The shaft of a hand-turned tap switch passes through the 10 mm steel cover of a sealed, oil-filled transformer. Design the housing that guides it there and gives its seals their bore.

Heights are from the cover's top.
- Cover: hole 36.4 mm. The joint must be oil-tight for life.
- Shaft: 15.92 mm, lowered in from above with three O-rings 12 × 2.5 on it, which end at −14, −2 and +9 mm.
- A brass bush, 20.04 mm outside, 16 mm bore and 12 mm long, lines the weather end.
- An index plate lies on top at +15 mm. Its three M5 screws, evenly spaced on a 22 mm radius, reach 6 mm into the housing.
- Below, a 32 mm pinion hub ends at −48.5 mm. It may rise 0.5 mm before the housing stops it.

A jammed switch puts 10 N m on the shaft, taken by a rack 21 mm off its axis at −83 mm. Outdoors −25 to 40 °C; oil to 100 °C and 20 kPa. 500 a year.

Guide, seal bore and end stop all share the shaft's axis, so the housing is one turned piece. S235 welds oil-tight to the steel cover.

A 56 mm flange, 15 mm thick, sits on the cover and brings the index plate to its height. A 36 mm neck goes down through the hole to −48 mm, where its end face covers the whole 32 mm hub and stops it after 0.5 mm.

The 16 mm bore squeezes the two lower O-rings. The upper 12 mm is opened to 20 mm for the brass bush, so the shaft meets no steel that can rust at the weather end. Just below the bush, a cone narrows from 17.2 to 16 mm; the rings are 17 mm across when free, so it leads them in uncut.

The three M5 holes are blind, 11 mm deep in 15 mm, so no oil can creep up past the screws.

A jammed rack pushes with 10 / 0.021 = 476 N, 83 mm below the flange. That bends the neck with about 9 MPa.

The model, in FreeCAD:

```python
"""Shaft gland."""

import math

import FreeCAD as App
import Part
from FreeCAD import Vector

COARSE = {4: 0.7, 5: 0.8, 8: 1.25, 10: 1.5, 12: 1.75, 16: 2}
SHAFT_D = 16
GLAND_D, GLAND_H, GLAND_NECK_D, GLAND_NECK_L = 56, 15, 36, 48
GLAND_BUSH_D = 20
GLAND_BUSH_L = 12
GLAND_LEAD_IN = 0.6
GLAND_TAPPED, GLAND_DRILLED = 8, 11  # blind, so that no oil passes the screws
INDEX_SCREW_R = 22
INDEX_SCREW_TURNS = (60, 180, 300)
DOWN = Vector(0, 0, -1)


def polar(radius, angle):
    return radius * math.cos(math.radians(angle)), radius * math.sin(math.radians(angle))


gland = Part.makeCylinder(GLAND_D / 2, GLAND_H)
gland = gland.fuse(Part.makeCylinder(GLAND_NECK_D / 2, GLAND_NECK_L, Vector(0, 0, 0), DOWN))

top = Vector(0, 0, GLAND_H)
gland = gland.cut(Part.makeCylinder(GLAND_BUSH_D / 2, GLAND_BUSH_L, top, DOWN))
for turn in INDEX_SCREW_TURNS:
    x, y = polar(INDEX_SCREW_R, turn)
    screw = Vector(x, y, GLAND_H)
    gland = gland.cut(Part.makeCylinder((5 - COARSE[5]) / 2, GLAND_DRILLED, screw, DOWN))
    gland = gland.cut(Part.makeCylinder(2.5, GLAND_TAPPED, screw, DOWN))  # tapped M5

bush_floor = Vector(0, 0, GLAND_H - GLAND_BUSH_L)
gland = gland.cut(Part.makeCylinder(SHAFT_D / 2, GLAND_H + GLAND_NECK_L, bush_floor, DOWN))
lead_in_r = SHAFT_D / 2 + GLAND_LEAD_IN
lead_in_h = lead_in_r / math.tan(math.radians(40 / 2))
gland = gland.cut(Part.makeCone(lead_in_r, 0, lead_in_h, bush_floor, DOWN))  # leads the O-rings in

result = gland.removeSplitter()
Part.show(result)
```
